Carries a valve's position up through a switch box to two cams and an indicator. Heights are from the box's mounting face.

- Below: a slot 4 mm wide, open at −10, floor at −14, turns a quarter turn.
- Bushes of 10 mm bore at 2 to 18 and 40 to 56, each with a 1.5 mm O-ring running inside it.
- Cams 3 mm thick at 19.1 and 30.5, with internal splines of 40 teeth, module 0.3. A spring holds them apart. To set one, the fitter pushes it 3.4 mm toward the other, turns it and lets it spring back.
- Clips for 8 mm grooves hold the shaft in the lower bush and the cams on their splines.
- Indicator: an 8.6 mm socket with a 3.3 mm slot, in line with the lower slot, from 56.5 to 72. It comes down blind and is turned into place by sloping ramps.
- Light torque; damp air.
- 5,000 a year.

Light torque and damp air suggest 303 stainless, which turns easily. The shaft is turned from both ends, its tang and blade are milled and its splines hobbed.

It runs at 9.95 mm in the bushes, with O-ring grooves at 9 and 47. The tang is 3.85 mm thick and ends at −13.2, so it never bottoms in the slot.

Each spline is 12.6 mm over its teeth. Between the two, the shaft is a plain 11.2 mm land. A cam pushed 3.4 mm leaves its teeth, stays centred on the land while it is turned, and finds the teeth again over a tapered lead-in.

Clips below and above the lower bush fix the shaft endways. The one above also stops the lower cam; a third stops the upper cam.

The top is a blade 3 mm thick and 8 mm wide. Its end is wedged down to a 1 mm edge, which lets the indicator's ramps catch it and turn into line. It stops at 70.5, 1.5 mm short of the socket's end.

CAD program (CadQuery, mm):

```python
"""Box shaft."""

from math import acos, cos, pi, radians, sin, tan
import cadquery as cq

GLAND = 2.5
GLAND_W = 2
PLAY = 0.05
SLIP = 0.1
BODY_H = 88
PINION_TOP = BODY_H + 20
SLOT = 4
BRACKET_H = 30
SHAFT_D, SHAFT_SHOULDER, SHAFT_TOP, TANG_L = 10, 56.5, 70.5, 6
BLADE_D, BLADE_T, BLADE_EDGE, BLADE_WEDGE = 8, 3, 1, 30  # the shaft's top, which finds and turns the indicator
SHAFT_FOOT = PINION_TOP - SLOT + 0.8 - BODY_H - BRACKET_H
BEARING_Z = (2, 40)
SPLINE = (0.3, 40)
TRIP_T = 3
TRIP_Z = (19.1, 30.5)
SPLINE_D, SPLINE_LAND, SPLINE_LEAD = SPLINE[0] * (SPLINE[1] + 2), 11.2, 1.2  # the land centres a cam while it is set
CLIP_Z = [BEARING_Z[0] - 1.3, TRIP_Z[0] - 1, TRIP_Z[1] + TRIP_T]
SHAFT_GROOVES = [(SHAFT_D - GLAND, z + 7, GLAND_W) for z in BEARING_Z] + [(8, z - PLAY * (z < TRIP_Z[0]), 1.05) for z in CLIP_Z]


def turned(outline, grooves=()):
    """A round piece along Z from (diameter, z) points, less grooves (root, start, width)."""
    points = [(0, outline[0][1]), *[(d / 2, z) for d, z in outline], (0, outline[-1][1])]
    body = cq.Workplane("XZ").polyline(points).close().revolve(360, (0, 0), (0, 1))
    for root, z, width in grooves:
        body = body.cut(cq.Workplane("XY", origin=(0, 0, z)).circle(SHAFT_D).circle(root / 2).extrude(width))
    return body


def flats(across, z, length):
    return (
        cq.Workplane("XY", origin=(0, 0, z))
        .pushPoints([(across / 2 + 5, 0), (-across / 2 - 5, 0)])
        .box(10, 30, length, centered=(True, True, False))
    )


def gear(module, teeth, backlash):
    """Involute outline, 20 degrees, with a tooth on +X."""
    pitch_r = module * teeth / 2
    base, root, tip = pitch_r * cos(radians(20)), pitch_r - 1.25 * module, pitch_r + module

    def involute(r):
        a = acos(min(base / r, 1))
        return tan(a) - a

    def polar(r, a):
        return r * cos(a), r * sin(a)

    def point(r, tooth, side):
        half = (pi * module / 2 - backlash) / (2 * pitch_r) + involute(pitch_r) - involute(r)
        return polar(r, 2 * pi * tooth / teeth + side * half)

    outline = cq.Workplane("XY").moveTo(*point(root, 0, -1))
    for k in range(teeth):
        outline = (
            outline
            .threePointArc(point(pitch_r, k, -1), point(tip, k, -1))
            .threePointArc(polar(tip, 2 * pi * k / teeth), point(tip, k, 1))
            .threePointArc(point(pitch_r, k, 1), point(root, k, 1))
            .threePointArc(polar(root, 2 * pi * (k + 0.5) / teeth), point(root, (k + 1) % teeth, -1))
        )
    return outline.close()


SHAFT_WAIST = [(2 * SPLINE_D - SPLINE_LAND, TRIP_Z[0] + TRIP_T - 2 * SPLINE_LEAD), (SPLINE_LAND, TRIP_Z[0] + TRIP_T),
               (SPLINE_LAND, TRIP_Z[1]), (2 * SPLINE_D - SPLINE_LAND, TRIP_Z[1] + 2 * SPLINE_LEAD)]
SHAFT_HEAD = [(SHAFT_D - PLAY, SHAFT_SHOULDER - 0.5), (SHAFT_D - 0.6, SHAFT_SHOULDER), (BLADE_D, SHAFT_SHOULDER), (BLADE_D, SHAFT_TOP - 0.8), (BLADE_D - 1.6, SHAFT_TOP)]

d, (low, high) = SHAFT_D - PLAY, TRIP_Z
splines = gear(*SPLINE, SLIP).extrude(high + TRIP_T - low).translate((0, 0, low))

# land, with a lead-in to each spline
waist = (
    cq.Workplane("XZ")
    .polyline([(size / 2, z) for size, z in SHAFT_WAIST])
    .close()
    .revolve(360, (0, 0), (0, 1))
)

wedge = (
    cq.Workplane("XY")
    .box(BLADE_T, SHAFT_D, SHAFT_D, centered=(False, True, True))
    .rotate((0, 0, 0), (0, 1, 0), -BLADE_WEDGE)
    .translate((BLADE_EDGE / 2, 0, SHAFT_TOP))
)

result = (
    splines.cut(waist)
    .union(turned([(d - 1, SHAFT_FOOT), (d, SHAFT_FOOT + 0.5), *SHAFT_HEAD], SHAFT_GROOVES))
    .cut(flats(SLOT - SLIP - PLAY, SHAFT_FOOT, TANG_L))
    .cut(flats(BLADE_T, SHAFT_SHOULDER, SHAFT_TOP - SHAFT_SHOULDER))
    .cut(wedge)
    .cut(wedge.rotate((0, 0, 0), (0, 0, 1), 180))
)
```
